In an oil-filled voltage regulator, stiff 16 mm² leads, 6.4 mm over their insulation and at up to 277 V to earth, have to pass above brush arms that swing below them. We need an upright to tie them to, 800 a year, standing on the outer face of a steel rail 30 mm high, which has two M4 nuts side by side, 16 mm apart at half its height. Measured up from those nuts, one lead rises past 175 mm on the side toward the tank's middle and another crosses level at 218 mm on the outer side; the outermost brushes' flexible leads reach 194 mm, the cover is at 259 mm, and the tank wall is 42 mm from the rail's face. Allow 20 N sideways at the upper tie from the springy leads; the oil, at up to 85 °C, stands 190 mm above the nuts.

Phenolic laminate suits a part that live leads are strapped to: it insulates even if a lead's covering chafes, stands hot oil, and is routed and drilled from plate without tooling.

The post is a strip 30 mm wide and 10 mm thick. It ends 235 mm above its screws, 24 mm below the cover. The level lead is tied through two 6 mm holes, one above the other and 13 mm apart. That leaves 7 mm between them, just over the lead's 6.4 mm, so the tie pulls it straight back against the face. The rising lead needs no holes, as its tie goes round the strip.

At the two 4.5 mm screw holes, 20 N bends it with 20 × 218 / ((30 − 9) × 10² / 6) = 12 MPa, which is low for laminate. The strip runs on 12 mm below the screws as a heel. When the top is pulled away from the rail, the screws share 20 × 230 / 12 = 383 N.

The part in FreeCAD (millimetres):

```python
"""Lead post. The long leads are tied to it, above the brush arms."""

import FreeCAD as App
import Part
from FreeCAD import Vector

CLEAR = {3: 3.4, 4: 4.5, 5: 5.5, 6: 6.6, 8: 9, 10: 11, 24: 24.5}
LEG = 30
TOP_RAIL_Z = 335
LEAD_POST_H, LEAD_POST_T, LEAD_POST_SCREWS, LEAD_TIE_Z = 235, 10, 16, 538

post = Part.makeBox(LEG, LEAD_POST_H + 12, LEAD_POST_T, Vector(-LEG / 2, -12, 0))
corners = [e for e in post.Edges if abs(e.CenterOfMass.z - LEAD_POST_T / 2) < 0.001]
post = post.makeFillet(3, corners)

tie_y = LEAD_TIE_Z - TOP_RAIL_Z + LEG / 2
holes = []
for s in (-1, 1):
    holes.append(Part.makeCylinder(CLEAR[4] / 2, LEAD_POST_T + 2, Vector(s * LEAD_POST_SCREWS / 2, 0, -1)))
    holes.append(Part.makeCylinder(6 / 2, LEAD_POST_T + 2, Vector(0, tie_y + s * 13 / 2, -1)))
post = post.cut(holes)

result = post
Part.show(result)
```
